This hollow shaft links the motor's magnets to the gear input in a robot's shoulder joint. Measure backward from the rear face of the gear's input hub, which is 63.94 mm in diameter and has six M4 threads on a 55 mm circle. A magnet ring with a 72 mm bore sits from 1 to 30 mm. A 25 x 37 x 7 ball bearing has its front at 37 mm. A brake disc lies from 50 to 65 mm; it must slide along the shaft yet pass 5 N m to it, in a bore of 25.16 mm with two flats 23.76 mm apart. A 25 mm encoder ring stops on the shaft's end at 69.5 mm. A 20 mm tube stands inside and turns 120 times slower. The motor gives 4.3 N m, about 9 N m at peak, at up to 2,400 rpm. A hundred are needed each year.

Everything on this shaft has to run true at 2,400 rpm, so it is turned. I choose C45 because the brake disc rubs on the flats and the wall under them is thin.

The front has a 64 mm recess, 3 mm deep, that centres it on the gear's hub. Six 4.5 mm holes run through the 30 mm long hub, so the M4 screws go in from the back. The magnet seat is 71.94 mm, which leaves a gap for bonding, and a 76 mm collar stops the ring.

The bearing journal is 25.005 mm, a light press fit, behind a 27.4 mm shoulder. Two flats, 23.6 mm apart, are milled from the tail over 20.5 mm, enough for the disc to float as its lining wears.

The bore is 20.8 mm, so the slow tube inside has 0.4 mm all round. That leaves 1.4 mm of wall under the flats. The brake's 5 N m puts only about 5 MPa of shear there. Bending is the greater load: the disc bears on the flats' edges, 3.9 mm off their middle, with 5,000 / (2 x 3.9) = 640 N on each. Taken as a ring 15 mm long, the wall then bends at roughly 200 MPa. Normalised C45 yields at about 300 MPa, so it holds, but there is no wall to spare.

The model, in CadQuery:

```python
"""Rotor shaft 40."""

import cadquery as cq

BOND = 0.06
RING_T, RING_LIP, READER_GAP = 3, 0.5, 0.5

# z runs forward, toward the gear. The rear face of the gear's input hub lies at input_z, here -44.
depth, stack, coil, wall, brake_h = 36, 25, 6.5, 11, 18
hub, tail, tube, flats = 72, 25, 20, 23.6
in_d, in_pcd, in_clear = 64, 55, 4.5

hub_l = 5 * (stack // 5 + 1)
input_z = -depth - 8
stack_top = input_z - 3
stack_end = stack_top - stack
hub_end = input_z - hub_l
wall_z = stack_end - coil - 2.5
back_z = wall_z - wall
brake_z = back_z - brake_h
reader_z = brake_z - 1 - RING_T - READER_GAP
shaft_end = reader_z + READER_GAP + RING_LIP

# radii of the turned profile
rim = hub / 2 + 2
seat = (hub - BOND) / 2
shoulder = tail / 2 + 1.2
journal = (tail + 0.005) / 2
bore = (tube + 0.8) / 2
recess = in_d / 2
front = input_z + 3

shaft = (
    cq.Workplane("XZ")
    .polyline([
        (rim - 0.3, front), (rim, front - 0.3),
        (rim, stack_top + 2), (seat, stack_top + 2),
        (seat, hub_end + 0.5), (seat - 0.5, hub_end),
        (shoulder, hub_end), (shoulder, wall_z), (journal, wall_z),
        (journal, shaft_end + 0.4), (journal - 0.4, shaft_end),
        (bore, shaft_end),
        (bore, input_z - 0.5), (bore + 0.5, input_z),
        (recess, input_z),
        (recess, front - 0.4), (recess + 0.4, front),
    ])
    .close()
    .revolve(360, (0, 0, 0), (0, 1, 0))
)

# screw holes through the hub
screws = (
    cq.Workplane("XY", origin=(0, 0, input_z))
    .polarArray(in_pcd / 2, 0, 360, 6)
    .circle(in_clear / 2)
    .extrude(-hub_l)
)

# two flats on the tail
flat_x = (flats / 2 + tail) / 2
flat_cuts = (
    cq.Workplane("XY", origin=(0, 0, shaft_end))
    .pushPoints([(-flat_x, 0), (flat_x, 0)])
    .rect(tail - flats / 2, 2 * tail)
    .extrude(back_z - 1 - shaft_end)
)

result = shaft.cut(screws).cut(flat_cuts)
```
